A push handle's upright is a square tube that stands in a socket and is clamped by a thumb screw. The tube's wall is too thin to hold a thread, so an insert must provide one.

- Tube: stainless 304, 16 mm square inside, 2 mm wall, open at its lower end.
- Screw: M6 × 12, entering square to one wall, 34 mm above the lower end. It first passes the socket's 2.4 mm wall.
- The handle may be turned round, so the screw can enter from either of two opposite sides.
- If the screw alone holds the handle against a 100 N push 620 mm up, it pulls with about 1,800 N.
- Wet cleaning. 150 a year.

Five-eighths round bar is 15.9 mm across and slips into the 16 mm bore almost without play. So the part is sawn from stock 304 and needs no turning. It welds to the stainless tube and doesn't rust in wash water.

One M6 thread runs right through, square to the bar, so the screw works from either side. Of the screw's 12 mm, about 7.5 mm engages after the two walls. Taking half the thread's cylinder as metal, 1,800 N makes roughly 25 MPa of shear.

The bar is 50 mm long. Its lower end lies level with the tube's end, where a weld can reach it, and 13 mm of bar remains above the thread. The cross hole is drilled and tapped in a jig.

The model, in build123d:

```python
"""Post core. Welded into the post's lower end and tapped right through for the handle screw."""

import math
from build123d import *

SOCKET_Z = 135
HANDLE_PIN_Z = 169
POST_W = 20
POST_CORE_D, POST_CORE_L = 25.4 * 5 / 8, 50  # five-eighths bar
ON_BASE = (Align.CENTER, Align.CENTER, Align.MIN)
CUT = Mode.SUBTRACT


def ray(angle, r=1, z=0):
    return Vector(r * math.cos(math.radians(angle)), r * math.sin(math.radians(angle)), z)


def facing(angle, r, z):
    """On a wall: z points outward, y up."""
    return Plane(ray(angle, r, z), x_dir=ray(angle + 90), z_dir=ray(angle))


def rod(d, z0, z1, mode=Mode.ADD, at=(0, 0)):
    with Locations((*at, z0)):
        Cylinder(d / 2, z1 - z0, align=ON_BASE, mode=mode)


with BuildPart() as part:
    rod(POST_CORE_D, 0, POST_CORE_L)
    with Locations(facing(0, 0, HANDLE_PIN_Z - SOCKET_Z)):
        Cylinder(3, POST_W, mode=CUT)

result = part.part
```
